Three levers a hand turn the stroke of one central slide into the closing of soft fingers. That makes thirty a year.

Datum is the fixed pivot pin, 3 mm, in a fork 6.2 mm wide. The slide carries a second 3 mm pin in a fork of the same width. That pin stays 15 mm nearer the hand's axis and moves parallel to it, from 7.3 mm above the pivot to 3 mm below. At the upper end the finger must lean 26° outward. The pin pushes with up to 40 N.

The finger is a rubbery moulding. It has a pocket 8.4 x 6.3 mm, ending 26.4 mm from the pivot, and two 3.4 mm cross holes at 15 and 22 mm. It must come off for replacement with an ordinary key. The fixed fork's floor is 8 mm below the pivot.

A pin 7.3 mm up and 15 mm in lies at 26°, just the lean that the finger needs. So the lever is a plain right-angle crank, flat, and milled from 8 mm 6061 plate. Both faces are cut, to 6 mm and no more, because rolled 6 mm plate can be 0.2 mm over, which is all the play there is. That leaves 0.1 mm a side in both forks.

The upright arm is 8 mm wide and 26 long, to fill the finger's pocket. It has M3 threads right through at 15 and 22 mm, so the finger comes off by two screws and no nut gets lost.

The slide's pin moves straight while the lever turns, so its distance along the arm changes from 15 to 16.7 mm. A 3.2 mm slot, open at the end, lets it slide. The lips beside the slot are 2.4 mm thick; 40 N some 4 mm out bends one with about 30 MPa.

The heel is rounded and reaches 4 mm below the pivot, clear of the fork's floor. Tumbling breaks the edges.

The model, in CadQuery:

```python
"""Finger holder."""

import cadquery as cq

PIVOT_R = 31
PUSH_R = 16
PIN_D = 3
HOLDER_T = 6
FINGER_SCREWS = (15, 22)


def make_finger_holder():
    """A bell crank about its pivot: x outward, y toward the fingertip."""
    arm = PIVOT_R - PUSH_R
    holder = (
        cq.Workplane("XY")
        .polyline([(4, -4), (4, 26), (-4, 26), (-4, 4), (-arm - 4, 4), (-arm - 4, -4)])
        .close()
        .extrude(HOLDER_T / 2, both=True)
        .edges("|Z and (not >X) and (not >Y)")
        .fillet(2)
        .edges("|Z and >Y")
        .fillet(1)
        .edges("|Z and >X and <Y")
        .fillet(3.9)
    )
    slot = (
        cq.Workplane("XY")
        .box(12, PIN_D + 0.2, HOLDER_T)
        .edges("|Z")
        .fillet(1.55)
        .translate((-arm - 3.5, 0, 0))
    )
    return (
        holder.cut(slot)
        .faces(">Z")
        .workplane(origin=(0, 0, 0))
        .hole(PIN_D + 0.1)
        .pushPoints([(0, y) for y in FINGER_SCREWS])
        .hole(3)
    )


result = make_finger_holder()
```
